Please design the pivot for the joints of a robot finger. A hand has eight, so 8,000 a year.

The pivot turns in a bronze bush of 3.03 mm bore and 5.8 mm length, whose ends are flush with the part that holds it. Outside lie two steel plates, each 1.2 mm thick with a reamed 2.5 mm hole. They must stay fixed to the pivot, parallel, and never clamp the bush's holder. A plastic cover lies over each plate. An M1.6 × 4 screw holds it from each side, with its head seated 5.8 mm from the joint's mid-plane, and needs a thread in the pivot.

The joint swings about 90° under grip loads near 310 N. Once in a while a knock puts 2,240 N across it, shared by the two plates. It gets grease at assembly and works indoors.

The plates' spacing should come from the pivot itself, not from how far someone presses. So I turn it with shoulders: 3 mm diameter over the middle 6 mm, then 2.52 mm ends, each 1.2 mm long. The shoulders leave 0.1 mm on each side of the 5.8 mm holder. The ends are 0.02 mm larger than the plates' holes and grip them.

The cover screws reach to within 1.8 mm of the mid-plane, so M1.6 threads run in from both ends and meet. That leaves a tube. In the knock each end shears over π/4 × (2.52² − 1.6²) = 3.0 mm², and 1,120 N makes about 375 MPa. Stainless 420 hardened to 50 HRC bears that.

Hardening also suits the bronze bush, and the journal is ground afterwards for a running play of 0.03 mm. Small chamfers start the ends in the plates.

The model, in CadQuery:

```python
"""Finger axle."""

import cadquery as cq

AXLE_D = 3
SPIGOT_D, GRIP = 2.5, 0.02  # a plate's reamed hole for an axle's shouldered end; what a pressed end or bush is larger
PLATE_T = 1.2
PLATE_Z = 3
CHEEK_Z = PLATE_Z + PLATE_T

# each step's diameter and where it ends, from the middle outward; the shoulders set the plates' spacing
steps = ((AXLE_D, PLATE_Z), (SPIGOT_D + GRIP, CHEEK_Z))

pin = cq.Workplane("XY")
for d, z in steps:
    pin = pin.union(cq.Workplane("XY").circle(d / 2).extrude(z, both=True))

result = (
    pin.faces("<Z or >Z").edges().chamfer(0.15)
    .faces(">Z").workplane(origin=(0, 0, 0)).hole(1.6)  # M1.6 for the shells' screws
)
```
